Two 20 mm aluminium plates of a seabed crawler's chain case stand 102 mm apart, and two pillars must hold them parallel, keep their bearing bores in line and carry load from one to the other. Measured from the pillar's axis, each plate has a 12.01 mm reamed bore on the axis and 11 mm holes 30 mm above and below it, while a wheel and a wall leave a space 44 mm wide and 96 mm high. When half of the 1,095 kg vehicle stands on one track's outer edge, the pair passes 18 kN vertically between the plates, in sea water; 16 pillars are needed a year.

Each pillar takes 9 kN sideways. Both stand at the same height, and I don't count on the case's thin walls, so nothing else stops the loaded plate from tilting, and each pillar bends as a cantilever: 9 kN × 112 mm, to the middle of that plate, = 1,008 N m. I use a solid 6061 block, 102 mm long and 90 × 40 mm in section, with the 90 mm upright, along the load. That gives about 19 MPa, which is little for 6061-T6, and fits the space.

Position and clamping are kept apart. A 12 mm dowel in a reamed hole at the centre of each end lines up the plates and takes the shear, about 80 MPa. Two M10 threads, 60 mm apart, pull each plate tight and resist the tipping. The holes are 21 mm deep, for 15 mm of screw and run-out.

The block is milled to length from plate, because its two end faces set the case's width. Both ends are drilled in one jig, so the pillar fits either way round.

The part in FreeCAD (millimetres):

```python
"""Case pillar. Stands on edge between back plate and cover: x runs along its axis, from its middle, and y is up. Its dowels line up the two plates' bores and carry the vehicle's weight across."""

import math
import FreeCAD as App
import Part
from FreeCAD import Vector

PITCH = {3: 0.5, 4: 0.7, 5: 0.8, 6: 1, 8: 1.25, 10: 1.5, 12: 1.75, 16: 2}
REAMED = 0.01  # a dowel's hole is so much over where it slides in, and under where it is pressed
DOWEL_D = 12
DOWEL_L = 32
FRAME_W = 860
CASE_PAD = (270, 60, 20)
BACK_W = FRAME_W / 2 + CASE_PAD[2]
BACK_T = 20
COVER_W = 572
PILLAR_W = 90
PILLAR_T = 40
PILLAR_SCREWS = 60
BOTH = (-1, 1)


def drill(shape, spots, out, d, depth):
    """Holes into a face that looks along out."""
    return shape.cut([Part.makeCylinder(d / 2, depth, spot, -out) for spot in spots])


def tap(shape, spots, out, m, engaged):
    """Blind threads, with run-out beyond the screw's tip."""
    return drill(shape, spots, out, m, math.ceil(engaged + 3.5 * PITCH[m]))


CASE_ROOM = COVER_W - BACK_W - BACK_T

pillar = Part.makeBox(CASE_ROOM, PILLAR_W, PILLAR_T, Vector(-CASE_ROOM / 2, -PILLAR_W / 2, -PILLAR_T / 2))
for i in BOTH:
    out = Vector(i, 0, 0)
    pillar = tap(pillar, [Vector(i * CASE_ROOM / 2, j * PILLAR_SCREWS / 2, 0) for j in BOTH], out, 10, 15)
    pillar = drill(pillar, [Vector(i * CASE_ROOM / 2, 0, 0)], out, DOWEL_D - REAMED, DOWEL_L / 2 + 1)

result = pillar
Part.show(result)
```
